Between a servo's plastic cross axle and the hub of an omni wheel sits this coupling. Datum: the hub's middle plane; z points away from the servo.

What it meets:
- The axle: 4.8 mm across, arms 1.8 mm, from z −10 to −5, with a chamfered tip. The servo's fixed case also ends at −10.
- A 1.4 x 4 mm screw into the axle's end, driven from the wheel's outer side.
- The hub's central boss, 16.4 mm across, from z −8.4 to 8.4, which can be bored to suit.
- A plate on each face of the hub, with a 9.4 mm hole.

What it bears: 0.088 N·m both ways, 12.3 N sideways at z 7.3, 100 N when a hand pushes the wheel on, and pulls on the wheel. The wheel should sit without rattle and come off again. One per wheel, 30,000 a year.

A push of 100 N must not end on the servo's case, so a floor 1.2 mm thick bears on the axle's end, at about 10 MPa. The nose stops 0.3 mm short of the case.

The cross socket is 4.7 mm deep. It has 0.04 mm of play across the arms, so that it slides on, and four small ribs at its floor squeeze the axle's tips by 0.03 mm across, so that it doesn't rattle. Moulded acetal is tough and elastic enough to grip like this more than once.

The 12 mm body is pressed into the hub from outside, with a key that carries 0.088 / 0.0063 = 14 N. A flange of 13.7 mm lies on the hub's outer side, under the plate there. A pull on the wheel thus goes to flange, screw and axle rather than to the press fit. A 9.1 mm well gives the screwdriver its way in.

The part in CadQuery (millimetres):

```python
"""Drive insert. Its flange lies on the hub's outer side, so that a pull on the wheel goes straight to the axle."""

import math
import cadquery as cq

AXLE_D, AXLE_ARM = 4.8, 1.8
DRAFT = 1  # degrees
AXLE_TOP_Z = 34.4
WHEEL_SCREW_D = 1.4
WHEEL_Z = 39.4
HUB_W = 19.2
RETAINER_T = 1.2
SEAT_Z = HUB_W / 2 - RETAINER_T
INSERT_D, INSERT_FLANGE_D, INSERT_FLANGE_H, INSERT_NOSE_D, INSERT_WELL_D = 12, 13.7, 1.5, 9, 9.1
KEY_W = 1.5
KEY_H = 0.55
NOSE_Z, INSERT_FLOOR_T = 29.7, 1.2  # the nose clears the servo's case, and the floor bears on the axle's end
AXLE_PLAY, AXLE_TIP_PLAY = 0.04, 0.2  # of the cross socket, across an arm and over the tips
CRUSH_W, CRUSH_L, CRUSH_GRIP = 0.5, 1.7, 0.03  # four ribs at its floor grip the axle's tips with about 20 N


def level(z):
    return cq.Workplane("XY", origin=(0, 0, z))


def lean(height, angle):
    """How far a drafted wall leans over its height."""
    return height * math.tan(math.radians(angle))


def cone(z, top_z, top_diameter, angle=DRAFT):
    """A round drafted body, widest at its top."""
    height, radius = top_z - z, top_diameter / 2
    return cq.Workplane(obj=cq.Solid.makeCone(radius - lean(height, angle), radius, height, cq.Vector(0, 0, z)))


def cross(z, height, diameter, arm):
    return (
        level(z)
        .rect(2 * diameter, arm)
        .extrude(height)
        .union(level(z).rect(arm, 2 * diameter).extrude(height))
        .edges("|Z")
        .edges(cq.selectors.BoxSelector((-arm, -arm, z), (arm, arm, z + height)))
        .fillet(0.45)
        .intersect(level(z).circle(diameter / 2).extrude(height))
    )


nose, axle_end, flange = NOSE_Z - WHEEL_Z, AXLE_TOP_Z - WHEEL_Z, SEAT_Z - INSERT_FLANGE_H
floor = axle_end + INSERT_FLOOR_T

key = (
    level(flange)
    .rect(INSERT_D / 2 + KEY_H, KEY_W, centered=(False, True))
    .extrude(axle_end - flange, taper=DRAFT)
)
drive_insert = (
    cone(axle_end, flange, INSERT_D)
    .union(key)
    .faces("<Z")
    .edges()
    .chamfer(0.3)
    .union(cone(flange, SEAT_Z, INSERT_FLANGE_D))
    .union(cone(nose, axle_end, INSERT_NOSE_D))
    .faces("<Z")
    .edges()
    .chamfer(0.4)
    .cut(cone(floor, SEAT_Z, INSERT_WELL_D, 2 * DRAFT))
    .cut(cross(nose, axle_end - nose, AXLE_D + AXLE_TIP_PLAY, AXLE_ARM + AXLE_PLAY))
)
socket_rim = drive_insert.faces("<Z").val().innerWires()[0].Edges()
drive_insert = drive_insert.newObject(socket_rim).chamfer(0.25)

ribs = (
    level(axle_end)
    .polarArray(AXLE_D / 2, 0, 360, 4)
    .rect(CRUSH_W, CRUSH_W)
    .extrude(-CRUSH_L)
    .cut(level(axle_end).circle((AXLE_D - CRUSH_GRIP) / 2).extrude(-CRUSH_L))
)
screw_hole = level(nose).circle(WHEEL_SCREW_D / 2 + 0.1).extrude(SEAT_Z - nose)

result = drive_insert.union(ribs).cut(screw_hole)
```
